A plastic cap stands on a robot's plastic hood, over the opening for a rising shaft. The joint between them has to keep out water jets and harmful dust, to IP55, and the cap is taken off for service.

From the centre of the cap's foot:

- Foot: 136 × 108 mm, corner radius 40. It is hollow, and presses on the seal only with a rim 3 mm wide along its edge.
- Opening in the hood: a slot 104 × 60 mm with round ends, along the foot's length.
- Four posts of the cap, Ø7.5, stand on the hood at ±44 and ±41 mm. They fix the gap between the two faces at 2 mm, and the screws run inside them.

The screws are drawn to only 0.4 N m, and moulded faces are never quite flat, so the seal must give easily. We need 200 a year.

Weak screws and uneven faces rule out solid rubber. Closed-cell EPDM foam, 3 mm thick, is squeezed to the posts' 2 mm gap. That is a third of its thickness, enough to follow the mouldings, and closed cells don't soak up water.

It is cut flat from sheet. The outline is the foot's, drawn in by 0.5 mm, so 135 × 107 mm, and no edge shows. The inner slot is 108 × 64 mm, 2 mm back from the hood's opening all round, so the foam can't bulge into the shaft's way. The foam is 13.5 mm wide at the ends and 21.5 mm at the sides, but only its outer 2.5 mm lies under the foot's rim, and is squeezed and seals. The rest lies loose and holds the ring in shape round the posts.

Four 8 mm holes let the posts through with a quarter of a millimetre round them. About 4 mm of foam remains outside each hole.

The part in CadQuery (millimetres):

```python
"""Cap gasket, flat on z = 0. The centre of the cap's foot is at x = -222, y = 0."""

import cadquery as cq

FOAM_T = 3
CAP_X = -222


def pairs(*spots):
    """Each spot and its mirror image."""
    return [(x, side * y) for x, y in spots for side in (-1, 1)]


CAP_FLANGE = (136, 108, 40)
CAP_SPOTS = pairs((CAP_X - 44, 41), (CAP_X + 44, 41))
DECK_OPENING, CAP_POST_D = (104, 60), 7.5


def cap_flange(height, wall=0):
    return (
        cq.Workplane("XY", origin=(CAP_X, 0, 0))
        .rect(CAP_FLANGE[0] - 2 * wall, CAP_FLANGE[1] - 2 * wall)
        .extrude(height)
        .edges("|Z")
        .fillet(CAP_FLANGE[2] - wall)
    )


opening = (
    cq.Workplane("XY", origin=(CAP_X, 0, 0))
    .slot2D(DECK_OPENING[0] + 4, DECK_OPENING[1] + 4)
    .extrude(FOAM_T)
)
hole = CAP_POST_D + 0.5
holes = cq.Workplane("XY").pushPoints(CAP_SPOTS).circle(hole / 2).extrude(FOAM_T)

result = cap_flange(FOAM_T, 0.5).cut(opening).cut(holes)
```
